Please design the upright between a seabed lander's foot and its leaning leg. We need six a year.

Datum is the top face of the foot's round flange, 116 mm across, with the upright on its centre. The leg above is 42.4 × 3.2 mm round tube and leans inward by 15.5°; its axis meets the upright's 496 mm above the datum. It is open at its lower end and has a vent hole near its top. Two 33.7 mm rails come in with their axes 451 mm up, already notched for a 42.4 mm round. A lug for a zinc anode, notched likewise, is welded to the upright's inner side, 76 to 86 mm up.

Design for the foot's edge being set down gently on a stone: 1.15 kN upwards, 500 mm to the side of the axis. It lives in seawater for a year at a time and has to drain when lifted.

The rails' notches and the leg both fix the outside at 42.4 mm, so the choice left is the wall and the material. The stone landing gives 1.15 kN × 0.5 m = 575 N m. A 3.2 mm wall has a section modulus of about 3,590 mm³, so that is 160 MPa. Across the section at the drain hole it rises to about 180 MPa, still under the 205 MPa or so at which annealed 316 yields. Right at the hole's edge it peaks at about three times the 160 MPa, so a little metal yields there, which ductile 316 bears in a rare landing. It is close: a landing hard enough to double the force would bend the post.

316 tube suits welding, and needs only a saw and a drill. In seawater it relies on the zinc anode: bare, it can corrode in crevices within a year.

The top is cut at 7.75°, half the leg's lean, so both tubes show the same oval and the weld runs round matching edges. The length on the axis is 496 mm.

One 4.5 mm hole, 20 mm above the foot on the inner side, lets the tube drain, except for about 18 mL below it. It goes through one wall only.

CAD program (FreeCAD, mm):

```python
"""Post."""

import FreeCAD as App
import Part
from FreeCAD import Vector

DISH_T = 4
SPIKE_L = 154
FOOT_HUB_T = 16
FOOT_FLANGE_T = 10
FOOT_HUB_Z = SPIKE_L + DISH_T
POST_Z = FOOT_HUB_Z + FOOT_HUB_T + FOOT_FLANGE_T
LEG_D = 42.4
LEG_WALL = 3.2
VENT = 4.5
KNEE_Z = 680
LEAN = 15.5
X = Vector(1, 0, 0)
Y = Vector(0, 1, 0)


def tube(d, wall, height):
    outer = Part.makeCylinder(d / 2, height)
    return outer.cut(Part.makeCylinder(d / 2 - wall, height))


length = KNEE_Z - POST_Z
post = tube(LEG_D, LEG_WALL, length + 10)

# the mitre at the knee
above = Part.makeBox(2 * LEG_D, 2 * LEG_D, LEG_D, Vector(-LEG_D, -LEG_D, 0))
above.Placement = App.Placement(Vector(0, 0, length), App.Rotation(Y, -LEAN / 2))
post = post.cut(above)

# the vent, through one wall only
vent = Part.makeCylinder(VENT / 2, 3 * LEG_WALL, Vector(-LEG_D / 2 - LEG_WALL, 0, 20), X)
post = post.cut(vent)

result = post
Part.show(result)
```
